Background: the plastic base of a hot water urn is screwed on from below. Three of these parts, fixed inside the steel skirt, receive the screws and pass the urn's weight to the base.

Heights are above the table, radii from the urn's axis.

- The skirt is 0.6 mm stainless steel, 104 in inside radius, and straight from 38 upward. Below that it flares out, and it ends at 29.
- The base offers a flat boss at radius 92, its top at 24, about 15 across. An M4 screw stands 4.7 out of it.
- The full urn weighs 100 N, shared by three.
- Nothing may need holding from inside, as the base closes the urn.
- Damp air, some spilt water.
- 60,000 a year.

An angle does this: a leg up the skirt's wall and a foot on the boss. The leg is 30 mm high because the skirt is straight only from 38 mm up, which leaves 16 mm for spot welds. At 12 mm wide, the flat leg stands just 0.17 mm off the round wall at its middle, close enough to weld.

The load is 33 N at 11.8 mm from the wall, so 390 N mm on a section modulus of 12 × 1.2² / 6 = 2.88 mm³. That is 135 MPa, against about 210 MPa at yield for 304, which also welds to the skirt and doesn't rust.

Sheet of 1.2 mm would hold under two turns of an M4 thread. A drawn collar makes it 2.5 mm, three and a half turns, with no loose nut. At this volume a progressive die draws and taps the collar, bends the leg and cuts the piece off.

CAD program (FreeCAD, mm):

```python
"""Base bracket. The origin is on the screw's axis at the top of the boss,
at radius 92 and 24 above the table; x points outward and z up."""

import math
import FreeCAD as App
import Part
from FreeCAD import Vector

SHELL_R = 105
SHELL_T = 0.4
SKIRT_T = 0.6
SKIRT_R = SHELL_R - SHELL_T
BRACKET_T = 1.2
BRACKET_W = 12
BRACKET_TAIL = 8
BRACKET_H = 30
BRACKET_R = 92
BRACKET_COLLAR = 1.3
BRACKET_REACH = math.sqrt((SKIRT_R - SKIRT_T) ** 2 - (BRACKET_W / 2) ** 2) - BRACKET_R


def edge_at(shape, point):
    return min(shape.Edges, key=lambda e: e.CenterOfMass.distanceToPoint(point))


profile = [
    (BRACKET_REACH, BRACKET_H),
    (BRACKET_REACH, 0),
    (-BRACKET_TAIL, 0),
    (-BRACKET_TAIL, BRACKET_T),
    (BRACKET_REACH - BRACKET_T, BRACKET_T),
    (BRACKET_REACH - BRACKET_T, BRACKET_H),
]
points = [Vector(x, -BRACKET_W / 2, z) for x, z in profile]
bracket = Part.Face(Part.makePolygon(points + points[:1])).extrude(Vector(0, BRACKET_W, 0))

# the bend, outside and inside
outside = edge_at(bracket, Vector(BRACKET_REACH, 0, 0))
bracket = bracket.makeFillet(2 * BRACKET_T, [outside])
inside = edge_at(bracket, Vector(BRACKET_REACH - BRACKET_T, 0, BRACKET_T))
bracket = bracket.makeFillet(BRACKET_T, [inside])

# drawn collar, tapped M4
collar = Part.makeCylinder((4 + BRACKET_T) / 2, BRACKET_T + BRACKET_COLLAR)
bore = Part.makeCylinder(2, 10, Vector(0, 0, -5))

result = bracket.fuse(collar).removeSplitter().cut(bore)
Part.show(result)
```
